A climbing arm of 7075 aluminium is swung by a 25 mm shaft of the same alloy, and this part passes the torque from one to the other: up to 250 N m, either way, with shocks. Measured outward from the arm's hull-side face, the arm is 8 mm thick and has a 30 mm square hole with 3 mm corners. The shaft has four flats, 20.2 mm apart, from −11 to +21 mm, with a round shoulder at the inner end. On the hull side there is free room of 50 mm diameter; outside the arm a spacer ring bears on the arm's face, and its 30 mm bore ends at a floor at 21.5 mm. The arm must slide off the shaft for repair. It works in mud and water, and 200 a year are wanted.

The shaft is the soft partner. On each flat the pressure rises toward the edge, 7.4 mm from the middle, so T = 4 L p b² / 3. Over the arm's own 8 mm, 250 N m would press with about 430 MPa. I therefore use the flats' whole length of 32 mm, which brings it down to 108 MPa.

Outside, a 30.04 mm square is pressed into the arm's hole, and a 42 × 4 mm flange stops it on the hull side. The square ends 0.3 mm below the arm's outer face, so the spacer ring clamps the arm and not the hub. Both ends are 29.8 mm round; the outer one fits inside the spacer.

The inner square is 20.24 mm, which slides on the shaft. At its corners only about 1.7 mm of wall remains under the round ends, so the hub is of 42CrMo4 steel. It is turned, the outer square is milled and the inner one broached. Left bare, it would rust in the wet and eat into the aluminium, and the arm would no longer slide off. The hub is therefore plated with 10 µm of zinc-nickel, which outlasts plain zinc in the wet and is gentle to aluminium, and both squares are greased when they are put together. All sizes here hold with the plating on. The outer square is milled to 30.02 mm and the inner one broached to 20.26 mm, so that the plating neither tightens the press fit nor takes up any of the 0.04 mm between hub and shaft.

The part in FreeCAD (millimetres):

```python
"""Arm hub. z is the distance from the robot's middle and points outward; the arm's hull-side face lies at z = 317."""

import FreeCAD as App
import Part
from FreeCAD import Vector

ARM_Y, ARM_T = 317, 8
OUTER_SQUARE = 20
ARM_SQUARE = 30
ARM_HUB_IN = 306
ARM_HUB_OUT = 338
SHARP = "sharp"


def section(*points, edge=0.4):
    """Half the section of a turned piece, from (diameter, height) corners; square outer edges get a lead-in, unless marked SHARP."""
    ring = [Vector(p[0] / 2, 0, p[1]) for p in points]
    turning = sum(a.cross(b).y for a, b in zip(ring, ring[1:] + ring[:1]))
    outline = []
    for before, corner, after, point in zip(ring[-1:] + ring[:-1], ring, ring[1:] + ring[:1], points):
        a, b = corner - before, after - corner
        square = abs(a.dot(b)) < 1e-6 and a.cross(b).y * turning > 0
        if edge and square and SHARP not in point and corner.x > 0 and min(a.Length, b.Length) > 2.4 * edge:
            outline += [corner - a * (edge / a.Length), corner + b * (edge / b.Length)]
        else:
            outline.append(corner)
    return Part.Face(Part.makePolygon(outline + outline[:1]))


def turn(*points, edge=0.4):
    return section(*points, edge=edge).revolve(Vector(0, 0, 0), Vector(0, 0, 1), 360)


def square_bar(side, radius, z, height):
    """A square bar on the z axis with rounded long edges."""
    bar = Part.makeBox(side, side, height, Vector(-side / 2, -side / 2, z))
    return bar.makeFillet(radius, [e for e in bar.Edges if e.BoundBox.ZLength > height / 2])


# All sizes hold with the plating on, 0.01 mm of zinc-nickel
square, end = OUTER_SQUARE + 0.24, ARM_Y + ARM_T - 0.3
hub = turn((OUTER_SQUARE - 0.5, ARM_HUB_IN), (ARM_SQUARE - 0.2, ARM_HUB_IN), (ARM_SQUARE - 0.2, ARM_Y - 4), (42, ARM_Y - 4), (42, end), (ARM_SQUARE - 0.2, end), (ARM_SQUARE - 0.2, ARM_HUB_OUT), (OUTER_SQUARE - 0.5, ARM_HUB_OUT))
around = Part.makeCylinder(22, ARM_T, Vector(0, 0, ARM_Y))
hub = hub.cut(around.cut(square_bar(ARM_SQUARE + 0.04, 3.2, ARM_Y, ARM_T)))
hub = hub.cut(square_bar(square, 2.6, ARM_HUB_IN, ARM_HUB_OUT - ARM_HUB_IN))

result = hub.removeSplitter()
Part.show(result)
```
